- Two of these form a clevis that holds the upper end of a tilt cylinder on a vacuum lifter's head; there are two cylinders.
- Datum: the pin's axis; y back, z up.
- Pin: 20 diameter, through both lugs of a pair.
- Between them: a cylinder eye 32 wide, in a gap of 33. Its mounting plate lies 35 from the pin and swings 5° with the cylinder.
- Head plate: 10 thick, front face at y = 26, free lower edge at z = 15. Its front bends away backward above z = 42.
- Cylinder force: 3.0 kN upward at 6 bar, 3.8 kN at proof, 2.7 kN downward on the return. Each lug takes half.
- Slurry and water. 1200 needed a year.

The lug must carry 1.9 kN at proof, 26 mm ahead of the plate it stands on, and leave the cylinder free to swing.

It is 8 mm S355 plate, laser cut and welded to the head. The root is 40 mm tall, from the plate's lower edge up into its bend: 1.9 kN x 26 mm = 49 Nm, or 23 N/mm² in 8 x 40 mm. A step reaches 8 mm under the plate's lower edge. The cylinder's thrust is upward, so that step bears on steel and the weld does not carry it alone.

Round the pin the outline has a radius of 22. This leaves 12 mm of metal outside the hole, and 13 mm to the eye's mounting plate in any position of the swing.

The hole is cut undersize and bored to 20 after welding, because heat pulls the lugs out of line and one straight pin must pass through both.

The model, in OpenSCAD:

```openscad
// Cylinder lug.

$fn = 180;

LEG_TOP_Z = 742;
LEG_CAP_T = 10;
HEAD_T = 10;
HEAD_BEND_R = 12;
HEAD_BEND = 60;
HEAD_Y = -10;
HEAD_Z = LEG_TOP_Z + LEG_CAP_T;
HEAD_KNEE = 40;
LUG_T = 8;
LUG_R = 22;
PIVOT_Y = -36;
PIVOT_Z = 737;
PIN_D = 20;

root = [HEAD_Y - PIVOT_Y, HEAD_Z - PIVOT_Z];
heel = root + [8, 0];
toe = root + [6, HEAD_KNEE];

// The nose runs clockwise around the pivot.
nose_start = -30;
nose_end = -190;

// The back is an arc that leaves the nose tangentially and ends at the toe.
inward = -[cos(nose_end), sin(nose_end)];
chord = toe + LUG_R * inward;
back_r = (chord * chord) / (2 * chord * inward);
back_centre = (back_r - LUG_R) * inward;
back_end = atan2(toe[1] - back_centre[1], toe[0] - back_centre[0]) - 360;

// Points of an arc, without its first one.
function arc(centre, r, from, to) =
    let (n = ceil(abs(to - from) / 360 * $fn))
    [for (i = [1:n])
        let (a = from + (to - from) * i / n)
        centre + r * [cos(a), sin(a)]];

// The room behind the head plate's face: its straight foot and its bend.
module head_section() {
    r = HEAD_T + HEAD_BEND_R;
    straight = HEAD_KNEE - r * tan(HEAD_BEND / 2);
    translate(root) {
        square([r, straight]);
        translate([r, straight]) circle(r);
    }
}

module cylinder_lug() {
    rotate([90, 0, 90])
        linear_extrude(LUG_T, center = true)
            difference() {
                polygon([
                    heel,
                    LUG_R * [cos(nose_start), sin(nose_start)],
                    each arc([0, 0], LUG_R, nose_start, nose_end),
                    each arc(back_centre, back_r, nose_end, back_end)
                ]);
                head_section();
                circle(d = PIN_D);
            }
}

cylinder_lug();
```
